Driven by a ring gear, this shaft turns a rotary table's spindle with up to 17 N m. Heights start at the lower bearing's underside. Two 40 mm bore, 15 mm wide ball bearings sit at 0 to 15 and 55 to 70 mm. The gear's hub has a 42 mm bore and lies at 42.5 to 55, with a 6 × 6 × 10 key. Lip seals for a 38 mm track run at −10.5 to −3.5 and 72.5 to 79.5, and are pushed on over the ends. Inside goes a 25 mm spindle with an 8 × 7 × 50 key; its shoulder rests on the top end at 81, and a washer at −10.5 pulls it down with 10 kN. Production is 2,000 a year.

The bearings have to pass the seal tracks, so the diameters climb from each end: 38 mm at the seals, 40 mm at the bearings, 42 mm under the gear and a 47 mm collar. The collar stops the lower bearing on one side and the gear on the other. The gear seat ends 0.5 mm short, so the upper bearing pushes on the gear and not on the shaft.

C45 bar is turned, broached, induction-hardened and ground. Each end has a 25° nose, 1.6 mm a side, that opens the seal's lip.

The two keyways lie on opposite sides. On the same side they would leave 1.7 mm of wall between them; here the gear's keyway has 5 mm under it. The gear key carries 17/0.021 = 810 N, about 80 MPa on its straight 4 mm, before the press fit helps.

The part in build123d (millimetres):

```python
"""Hollow shaft; z = 0 lies 31.5 mm above the lower bearing's underside."""

import math
from build123d import *

LEAD = 0.5  # lead-in on seats and shaft ends
NOSE_ANGLE = 25  # where a shaft's end opens a seal's lip, DIN 3760
OUT_BEARING = (40, 68, 15)
OUT_SEAL = (38, 62, 7)
OUT_NOSE = 1.6
TIGHT = 0.01
UNDERCUT_W, UNDERCUT = 2, 0.25  # where a ground seat meets its shoulder
SHIM_T = 1
LOW_SEAT = -32.5  # the housing's shoulder
LOW_BEARING = LOW_SEAT + SHIM_T
HOLLOW_Z, HOLLOW_BORE = (-42, 49.5), 25
COLLAR_D, GEAR_SEAT_D, GEAR_SEAT = 47, 42, (11, 23.5)  # the ring gear's hub lies behind its root cone, where the cutter runs out
HIGH_SEAT = GEAR_SEAT[1] + OUT_BEARING[2]  # the output cover's shoulder
GEAR_KEY = (6, 6, 10, 3.5, 2.8)
SPINDLE_KEY = (8, 7, 50, 4, 3.3)
ON_FLOOR = (Align.CENTER, Align.CENTER, Align.MIN)


def tan(degrees):
    return math.tan(math.radians(degrees))


def turned(*profile):
    """The solid of a half section (radius, z)."""
    with BuildPart() as solid:
        with BuildSketch(Plane.XZ):
            Polygon(*profile, align=None)
        revolve(axis=Axis.Z)
    return solid.part


def ring(bore, outside, width, edge=0):
    with BuildPart() as part:
        Cylinder(outside / 2, width, align=ON_FLOOR)
        Hole(bore / 2)
        if edge:
            chamfer(part.edges().filter_by(GeomType.CIRCLE), edge)
    return part.part


def stepped_bore(*steps, lead=LEAD):
    """Cutter for a bore below z = 0 through (diameter, depth) steps, with a lead-in."""
    profile, top = [(0, 0), (steps[0][0] / 2 + lead, 0)], lead
    for d, deep in steps:
        profile += [(d / 2, -top), (d / 2, -deep)]
        top = deep
    return turned(*profile, (0, -top))


def keyway(key):
    """Cutter for a shaft's keyway: its floor on z = 0, its length along x."""
    with BuildPart() as slot:
        with BuildSketch():
            SlotOverall(key[2], key[0])
        extrude(amount=key[1])
    return slot.part


def key_seat(key, d, z, side=1):
    """Where a key lies in a shaft of diameter d along z, on its +x or -x side."""
    return Plane((side * (d / 2 - key[3]), 0, z), x_dir=(0, 0, 1), z_dir=(side, 0, 0)).location


HOLLOW_STEPS = ((OUT_SEAL[0], LOW_BEARING - 3 * LEAD), (OUT_BEARING[0] + TIGHT, LOW_BEARING + OUT_BEARING[2]), (COLLAR_D, GEAR_SEAT[0]),
                (GEAR_SEAT_D + 4 * TIGHT, GEAR_SEAT[1] - LEAD), (OUT_BEARING[0] + TIGHT, HIGH_SEAT + 3 * LEAD), (OUT_SEAL[0], HOLLOW_Z[1]))
HOLLOW_GROOVES = ((HOLLOW_STEPS[1][0] - 2 * UNDERCUT, HOLLOW_STEPS[1][1] - UNDERCUT_W, UNDERCUT_W), (HOLLOW_STEPS[3][0] - 2 * UNDERCUT, GEAR_SEAT[0], UNDERCUT_W))  # diameter, from, width
GEAR_KEY_SEAT = key_seat(GEAR_KEY, GEAR_SEAT_D, sum(GEAR_SEAT) / 2, -1)


def shaft_outline(start, steps, noses=(0, 0)):
    """(radius, z) along a stepped shaft, with a lead-in on each outer corner, or a long nose on an end that enters a seal."""
    radii, points = [0, *(d / 2 for d, _ in steps), 0], []
    for before, after, z in zip(radii, radii[1:], [start, *(z for _, z in steps)]):
        step = abs(after - before)
        if step < 2.5 * LEAD:  # a low step is all lead-in
            points += [(before, z), (after, z + step)] if after > before else [(before, z - step), (after, z)]
        else:
            points += [(before, z), (after - LEAD, z), (after, z + LEAD)] if after > before else [(before, z - LEAD), (before - LEAD, z), (after, z)]
    for way, nose, r, z in zip((1, -1), noses, (radii[1], radii[-2]), (start, steps[-1][1])):
        if nose:
            face = 1 if way > 0 else -2
            points[face], points[face + way] = (r - nose, z), (r, z + way * nose / tan(NOSE_ANGLE))
    return points


HOLLOW_OUTLINE = shaft_outline(HOLLOW_Z[0], HOLLOW_STEPS, (OUT_NOSE, OUT_NOSE))


def groove_cutters(grooves):
    return [Pos(0, 0, z) * ring(d, d + 4, wide) for d, z, wide in grooves]


def hub_keyway(key, bore, long):
    """Cutter for a broached keyway on the +x side of a bore."""
    with BuildPart() as slot:
        Box(bore / 2 + key[4], key[0] + 2 * TIGHT, long, align=(Align.MIN, Align.CENTER, Align.CENTER))
    return slot.part


grooves = groove_cutters(HOLLOW_GROOVES)
with BuildPart() as shaft:
    add(turned(*HOLLOW_OUTLINE))
    add(grooves, mode=Mode.SUBTRACT)
    with Locations(-Plane.XY.offset(HOLLOW_Z[0]), Plane.XY.offset(HOLLOW_Z[1])):
        add(stepped_bore((HOLLOW_BORE, HOLLOW_Z[1])), mode=Mode.SUBTRACT)
    add(hub_keyway(SPINDLE_KEY, HOLLOW_BORE, 3 * HOLLOW_Z[1]), mode=Mode.SUBTRACT)
    with Locations(GEAR_KEY_SEAT):
        add(keyway(GEAR_KEY), mode=Mode.SUBTRACT)

result = shaft.part
```
